Where two lengths of a boom's covering meet, this part supports both and centres them on the beam inside. Taking the beam's axis as datum, the beam is a tube 50.8 mm wide and 101.6 mm high; the covering is 1.8 mm thick, and measures 132 × 176 mm outside with well-rounded corners. One length is bonded to this part, at least along its lower half, while the other is a removable cover, held by a 3 × 16 mm wood screw at top and bottom, 6 mm from the joint. At most stations a 14 mm motor cable passes on each side, 42 mm out and 8 mm below the axis. The beam takes the flight loads, so only air load on the covering reaches this part. There are six such joints on an aircraft, and ten aircraft a year.

Wood screws into an edge need thickness, and little else loads this part, so I rout it from 18 mm plywood. The joint divides that thickness: 6 mm carries the bonded covering, and 12 mm lies under the removable cover, with the screw in its middle. The 2.1 mm pilot holes go about 15 mm into the edge at top and bottom.

The outline follows the inside of the covering with 0.08 mm to spare. The opening for the beam is 51.0 × 101.8 mm, so the part slides along the tube and is then glued. The router cannot cut a sharp inside corner, so each one has a small relief of 2.7 mm radius.

Beside the beam are two upright openings, 18 × 70 mm. Their width clears the motor cable by 2 mm a side, and their height also takes out weight. A web of 7.5 mm remains next to the beam.

CAD program (build123d, mm):

```python
"""Joint former. The beam's axis is the z axis, and y is up; z = 0 is the face under the removable cover."""

import math
from bisect import bisect
from functools import cache
from itertools import pairwise
from build123d import *

SEAM = 0.08  # the outline stops this short of the covering's inside
PLAY = 0.2  # on the width of a slot that takes a plate or a tube
RELIEF = 2.7  # radius of the routed relief in an inside corner of plywood
DRAFT = math.tan(math.radians(2))
BOOM_WALL = 1.8
BOOM_ROWS = (
    (-1255, 6, 6, 2.0), (-1248, 21, 22, 2.0), (-1225, 39, 43, 2.0), (-1170, 63, 74, 2.1), (-1100, 83, 100, 2.2), (-1030, 94, 112, 2.4), (-940, 98, 114, 2.6),
    (-800, 92, 109, 2.8), (-700, 73, 94, 3.2), (-630, 66, 88, 3.5), (1275, 66, 88, 3.5), (1340, 75, 95, 3.2), (1420, 92, 108, 2.8), (1505, 98, 113, 2.6),
    (1600, 91, 107, 2.8), (1690, 73, 93, 3.2), (1755, 66, 88, 3.5), (1830, 66, 88, 3.5), (2870, 48, 69, 4.3), (3010, 45, 66, 4.5), (3075, 36, 64, 4.5),
)
BOOM_JOINTS = (-1016, -594, 1244, 1786, 2860, 3058)
COVER_SCREW, FORMER_T, FORMER_LAP = 6, 18, 6
BEAM = (50.8, 101.6, 1.9)


def flat(face):
    return face if face.normal_at().Z > 0 else -face


def rounded(*corners):
    """A face through corners (x, y), or (x, y, radius)."""
    points, edges, ends = [Vector(c[0], c[1]) for c in corners], [], []
    for k, corner in enumerate(points):
        radius = corners[k][2] if len(corners[k]) > 2 else 0
        back, on = (points[k - 1] - corner).normalized(), (points[(k + 1) % len(points)] - corner).normalized()
        half = math.radians(back.get_angle(on)) / 2
        ends.append([corner + way * (radius / math.tan(half)) for way in (back, on)])
        if radius:
            edges.append(Edge.make_three_point_arc(ends[-1][0], corner + (back + on).normalized() * (radius / math.sin(half) - radius), ends[-1][1]))
    edges += [Edge.make_line(ends[k - 1][1], ends[k][0]) for k in range(len(ends)) if (ends[k - 1][1] - ends[k][0]).length > 1e-6]
    return flat(Face(Wire(edges)))


def pane(x0, x1, y0, y1, radius=0):
    return rounded((x0, y0, radius), (x1, y0, radius), (x1, y1, radius), (x0, y1, radius))


def around(x, y, wide, high, radius=0):
    return pane(x - wide / 2, x + wide / 2, y - high / 2, y + high / 2, radius)


def disc(x, y, d):
    return Face(Wire.make_circle(d / 2, Plane((x, y, 0))))


def rod(at, along, d, length):
    return Solid.make_cylinder(d / 2, length, Plane(at, z_dir=along))


def across(y):
    """The plane of a frame at y: sketches are (x, z), and it faces forward."""
    return Plane.XZ.offset(-y)


def cut_out(*faces):
    add(list(faces), mode=Mode.SUBTRACT)


def holes(d, points):
    cut_out(*(disc(x, y, d) for x, y in points))


def relieve(sketch):
    """Lets the router into each sharp inside corner."""
    face, spots = sketch.sketch_local.face(), []
    for corner in face.vertices():
        at = Vector(corner)
        ways = [edge % 0 if (edge @ 0 - at).length < 0.01 else -(edge % 1) for edge in face.edges() if min((edge @ t - at).length for t in (0, 1)) < 0.01]
        if len(ways) == 2 and ways[0].get_angle(ways[1]) < 160 and not face.is_inside(at + (ways[0] + ways[1]).normalized() * 0.5):
            spots.append(at + (ways[0] + ways[1]).normalized() * (RELIEF - 0.2))
    holes(2 * RELIEF, [(p.X, p.Y) for p in spots])


def bore(at, along, d, depth):
    add(rod(at, along, d, depth), mode=Mode.SUBTRACT)


@cache
def faired(rows, count=1500):
    """Rows at even steps, on curves that pass through the given ones and never overshoot them."""
    steps = [math.hypot(b[0] - a[0], max(abs(v - u) for u, v in zip(a[1:5], b[1:5]))) for a, b in pairwise(rows)]
    rates = [[(v - u) / h for u, v in zip(a, b)] for (a, b), h in zip(pairwise(rows), steps)]
    slopes = [rates[0], *([2 * p * q / (p + q) if p * q > 0 else 0 for p, q in zip(a, b)] for a, b in pairwise(rates)), rates[-1]]
    table = []
    for i in range(count):
        s, k = i * sum(steps) / (count - 1), 0
        while k < len(steps) - 1 and s > steps[k]:
            s, k = s - steps[k], k + 1
        t, h = s / steps[k], steps[k]
        table.append([(1 + 2 * t) * (1 - t) ** 2 * a + t * (1 - t) ** 2 * h * p + t * t * (3 - 2 * t) * b + t * t * (t - 1) * h * q for a, b, p, q in zip(rows[k], rows[k + 1], slopes[k], slopes[k + 1])])
    return table


def row_number(table, y):
    return min(bisect([row[0] for row in table], y), len(table) - 1)


def rim(row, turn):
    """A point of a row's outline, from its belly (-90 degrees) round the +x side to its crown (90), with draft."""
    y, wide, low, mid, high, under, over = row
    sine, cosine = math.sin(math.radians(turn)), abs(math.cos(math.radians(turn)))
    power = under + (over - under) * (1 + sine) / 2
    reach = (cosine**power + abs(sine) ** power) ** (-1 / power)
    x, rise, centre = (wide + 2) * reach * cosine - 2, reach * sine, (low + high) / 2
    return Vector(x, y, centre + (high - low) / 2 * rise + (mid - centre) * (1 - rise**2) - DRAFT * x * rise)


def surface(table, k, turn):
    """Point, lengthwise tangent and outward normal of the hull."""
    along = rim(table[min(k + 1, len(table) - 1)], turn) - rim(table[max(k - 1, 0)], turn)
    round_it = rim(table[k], min(turn + 0.5, 90)) - rim(table[k], max(turn - 0.5, -90))
    return rim(table[k], turn), along, along.cross(round_it).normalized()


@cache
def hull(rows, y0, y1, count, inset=0):
    """The +x half of a smooth body, that far inside its skin. A skirt carries it 14 past the middle plane."""
    table, wires = faired(rows), []
    first, last = max(row_number(table, y0) - 1, 0), row_number(table, y1)
    for i in range(count):
        spots = [surface(table, round(first + (last - first) * i / (count - 1)), turn) for turn in range(-90, 91, 15)]
        moved = [point - normal * inset for point, _, normal in spots]
        y = sum(p.Y for p in moved) / len(moved)
        points = [p + along * ((y - p.Y) / along.Y) for p, (_, along, _) in zip(moved, spots)]
        ways = [Vector(1, 0, DRAFT) * (points[1] - points[0]).length, Vector(-1, 0, DRAFT) * (points[-1] - points[-2]).length]
        skirt = [points[-1], Vector(-14, y, points[-1].Z + 1), Vector(-14, y, points[0].Z - 1), points[0]]
        wires.append(Wire([Edge.make_spline(points, ways, parameters=list(range(len(points))), scale=False), *(Edge.make_line(a, b) for a, b in pairwise(skirt))]))
    return Solid.make_loft(wires)


BOOM_HULL = tuple((y, high, -wide, 0, wide, full, full) for y, wide, high, full in BOOM_ROWS)
BOOM_LOFTS = {"front": (BOOM_ROWS[0][0], BOOM_JOINTS[1] + 20, 24), "middle": (BOOM_JOINTS[1] - 20, BOOM_JOINTS[2] + 20, 2), "rear": (BOOM_JOINTS[2] - 20, BOOM_JOINTS[3] + 20, 21), "tail": (BOOM_JOINTS[3] - 20, BOOM_JOINTS[4] + 20, 14), "end": (BOOM_JOINTS[4] - 20, BOOM_ROWS[-1][0], 7)}


def boom(length, inset=0):
    """The upper half of a length of the boom, about its axis."""
    return hull(BOOM_HULL, *BOOM_LOFTS[length], inset).rotate(Axis.Y, -90)


def slice_of(solid, plane, window):
    """What a plane cuts from a solid inside a window, as a sketch."""
    return flat(plane.to_local_coords(solid.intersect(plane * window).faces()[0]))


def both(face):
    return face, flat(face.mirror(Plane.YZ))


def slice_height(y):
    table = faired(BOOM_HULL)
    return round(table[row_number(table, y)][1], 1)


def cable_ways():
    return [around(42, -12, 18, 70, 8)]


length = "middle"
y = 0
thickness = FORMER_T
openings = cable_ways()
screws = [FORMER_T - FORMER_LAP - COVER_SCREW]

with BuildPart() as part:
    with BuildSketch() as sketch:
        add(slice_of(boom(length, BOOM_WALL + SEAM), across(y), pane(-200, 200, 0, 200)))
        mirror(about=Plane.XZ)
        cut_out(around(0, 0, BEAM[0] + PLAY, BEAM[1] + PLAY), *(face for opening in openings for face in both(opening)))
        relieve(sketch)
    extrude(amount=thickness)
    for z in screws:
        for way in (-1, 1):
            bore((0, way * 130, z), (0, -way, 0), 2.1, 130 - slice_height(y) + 17)

result = part.part
```
